A survey boat's contactor and fuse block carry 64 A at 25.9 V inside a damp hull. House them so that no stray tool or splash reaches a stud, and a hot joint can't start a fire.

Datum: centre of your underside, x forward, y to port. It stands on four pillars with M3 threads at x ±57, y ±44. It enters through a 173 × 272 mm opening, and the hatch's latch sweeps 89 mm above the pillars.

The contactor is 40 × 40 × 52 mm with 9 mm studs on top, at x -44; its screws are at y ±28. The fuse block is 56 × 84 × 22 mm, at x 22, studs 9 mm; its screws are at x -13 and 57. Forward leave two 7 mm leads (y ±10), four of 5 mm (y ±20, ±30) and a thin pair 5 mm wide (y 0); a 3.5 mm coil lead leaves to port. 120 a year.

Fire decides the material: flame-retardant ABS. At 120 a year, with this many bosses and holes, I print it upright.

The box is 152 × 106 mm with 2.4 mm walls, which passes the opening. Both devices are raised on 12 mm bosses, so their screws get 10.5 mm of pilot hole without piercing the floor. A rib under each body carries it between its screws. The contactor's studs then end at 12 + 52 + 9 = 73 mm, so the box is 78 mm high. That leaves 11 mm below the latch for a lid.

The lead holes are as wide as the leads, so little gets in beside them. The heavy ones lie at 38.5 mm, level with the middle of the fuse block's studs, and the leads run in straight. The floor has four 3.4 mm holes over the pillars. A boss in each corner, with a pilot hole for a 2.9 mm tapping screw, takes the lid.

The part in OpenSCAD (millimetres):

```openscad
// Power box.

$fn = 96;
eps = 0.01;

PILOT_2_9 = 2.2;  // for tapping screws
PILOT_4_2 = 3.2;
CLEAR_3 = 3.4;
POWER_BOX_H = 78;
POWER_BOSS_D = 10;
POWER_BOSS_H = 12;
CONTACTOR_X = -44;
CONTACTOR_PITCH = 56;
FUSE_X = 22;
FUSE_PITCH = 70;
FUSE_SIZE = [56, 84, 22];
FUSE_STUD_Y = [10, 30];
CONTACTOR_SIZE = [40, 40, 52];
STUD_H = 9;
// the leads into the power box
MAIN_D = 7;
BRANCH_D = 5;
SUPPLY_HOLE = 5;
SUPPLY_Z = 25;
COIL_Z = 22;
PILLARS = [for (x = [-57, 57], y = [-44, 44]) [x, y]];
BOX_SIZE = [152, 106];
BOX_R = 12;
BOX_WALL = 2.4;
BOX_BOSS_R = 5;
BOX_SCREWS = [for (x = [-68, 68], y = [-45, 45]) [x, y]];
COIL_LEAD_D = 3.5;
SIDES = [1, -1];  // port, starboard

CONTACTOR_SCREWS = [for (s = SIDES) [CONTACTOR_X, s * CONTACTOR_PITCH / 2]];
FUSE_SCREWS = [for (s = SIDES) [FUSE_X + s * FUSE_PITCH / 2, 0]];
POWER_SCREWS = concat(CONTACTOR_SCREWS, FUSE_SCREWS);
STUD_Z = POWER_BOSS_H + FUSE_SIZE[2] + STUD_H / 2;
MINUS_Y = (FUSE_STUD_Y[0] + FUSE_STUD_Y[1]) / 2;
// y, z, diameter
POWER_HOLES = concat(
    [[0, SUPPLY_Z, SUPPLY_HOLE]],
    [for (s = SIDES, h = [[FUSE_STUD_Y[0], MAIN_D], [MINUS_Y, BRANCH_D], [FUSE_STUD_Y[1], BRANCH_D]])
        [s * h[0], STUD_Z, h[1]]]
);

length = BOX_SIZE[0];
width = BOX_SIZE[1];

// Cutters for holes along z, from low to high.
module bore(points, diameter, low, high) {
    for (p = points)
        translate([p[0], p[1], low])
            cylinder(d = diameter, h = high - low);
}

module rounded_rectangle(x, y, r) {
    offset(r = r)
        square([x - 2 * r, y - 2 * r], center = true);
}

module slot(overall, d) {
    hull()
        for (s = SIDES)
            translate([s * (overall - d) / 2, 0])
                circle(d = d);
}

// An open box that stands on four pillars, with a boss in each corner for its lid.
module box_shell(height) {
    difference() {
        linear_extrude(height)
            rounded_rectangle(length, width, BOX_R);
        translate([0, 0, BOX_WALL])
            linear_extrude(height)
                difference() {
                    square([length - 2 * BOX_WALL, width - 2 * BOX_WALL], center = true);
                    for (p = BOX_SCREWS)
                        translate([p[0] + sign(p[0]) * BOX_BOSS_R, p[1] + sign(p[1]) * BOX_BOSS_R])
                            rounded_rectangle(4 * BOX_BOSS_R, 4 * BOX_BOSS_R, BOX_BOSS_R);
                }
        bore(BOX_SCREWS, PILOT_2_9, height - 10, height + eps);
        bore(PILLARS, CLEAR_3, -eps, BOX_WALL + eps);
    }
}

difference() {
    union() {
        box_shell(POWER_BOX_H);
        linear_extrude(POWER_BOSS_H) {
            for (p = POWER_SCREWS)
                translate(p)
                    circle(d = POWER_BOSS_D);
            translate([CONTACTOR_X, 0])
                slot(CONTACTOR_SIZE[0], BOX_WALL);
            translate([FUSE_X, 0])
                rotate(90)
                    slot(FUSE_SIZE[1], BOX_WALL);
        }
    }
    bore(POWER_SCREWS, PILOT_4_2, POWER_BOSS_H - 10.5, POWER_BOSS_H + eps);
    rotate([90, 0, 90])
        for (h = POWER_HOLES)
            bore([[h[0], h[1]]], h[2], length / 2 - BOX_WALL - eps, length / 2 + eps);
    rotate([90, 0, 0])
        bore([[CONTACTOR_X, COIL_Z]], COIL_LEAD_D, -width / 2 - eps, BOX_WALL - width / 2 + eps);
}
```
